- Bracket that steadies a drone's plastic tank from a rail beside it. The tank's weight rests elsewhere.
- Datum: the rail's axis. The rail is a level 20 mm tube, up to 0.1 mm over size before anodising, with no hole for this bracket.
- The tank's wall is upright, 16 mm from the axis.
- Fixing point in the wall: a rubber nut with an M5 insert, 24 mm above the axis. Its flange stands 3 mm proud of the wall.
- The screw goes in from the side away from the tank.
- Load: 135 N level, at the screw, in a hard landing on a slope.
- The place along the rail must be adjustable, as moulded tanks vary.
- Fertiliser and rain.
- 480 a year.

Since the rail has no hole and the tank's place varies, the bracket grips by friction and can slide before it is tightened. One M5 screw does both jobs: it draws the slit ring shut and pulls the bracket to the tank.

It is milled from 12 mm 6061-T6 plate as a single profile, then drilled. The ring is 26 mm outside and 20 mm inside. A slightly fat tube only opens the slit, so the bore needs no play. Two 4 mm lugs rise to 32 mm above the axis, 3.2 mm apart, and the near one meets the rubber flange 13 mm from the axis.

The slit runs down into the bore. If the near lug took the whole 135 N, the 3 mm ring wall level with the axis, 24 mm below the screw, would see 180 MPa, still under this alloy's yield. The grip on the rail is less certain. The rubber nut limits how hard the screw can pull, so slipping should be tested.

The model, in build123d:

```python
"""Tank tab. A slit ring on the side rail, which runs along z; the tank lies toward -x, and its screw draws the slit shut."""

import math
from build123d import *

CLEAR = {3: 3.4, 4: 4.5, 5: 5.5, 6: 6.6}    # clearance holes
RAIL_D = 20
TAB_T = 12
TAB_R = 13
TAB_LUG = 4
TAB_SLIT = 3.2
TAB_H = 32
TAB_SCREW_Z = 24
UP = (Align.CENTER, Align.CENTER, Align.MIN)


def drill(at, along, d, depth, mode=Mode.SUBTRACT):
    """A round hole, or with Mode.ADD a round boss, from a point along a direction."""
    with Locations(Plane(at, z_dir=along)):
        Cylinder(d / 2, depth, align=UP, mode=mode)


def panel(x0, x1, y0, y1, mode=Mode.ADD):
    with Locations(((x0 + x1) / 2, (y0 + y1) / 2)):
        Rectangle(abs(x1 - x0), abs(y1 - y0), mode=mode)


def on_circle(vertices, r, centre=(0, 0)):
    return [v for v in vertices if abs(math.hypot(v.X - centre[0], v.Y - centre[1]) - r) < 1e-3]


width = 2 * TAB_LUG + TAB_SLIT
with BuildPart() as tab:
    with BuildSketch() as plan:
        Circle(TAB_R)
        panel(-TAB_R, width - TAB_R, 0, TAB_H)
        fillet([v for v in on_circle(plan.vertices(), TAB_R) if v.Y > 1], 3.2)
        Circle(RAIL_D / 2, mode=Mode.SUBTRACT)
        panel(TAB_LUG - TAB_R, TAB_LUG + TAB_SLIT - TAB_R, 0, TAB_H, Mode.SUBTRACT)
    extrude(amount=TAB_T / 2, both=True)
    drill((0, TAB_SCREW_Z, 0), (-1, 0, 0), CLEAR[5], TAB_R)

result = tab.part
```
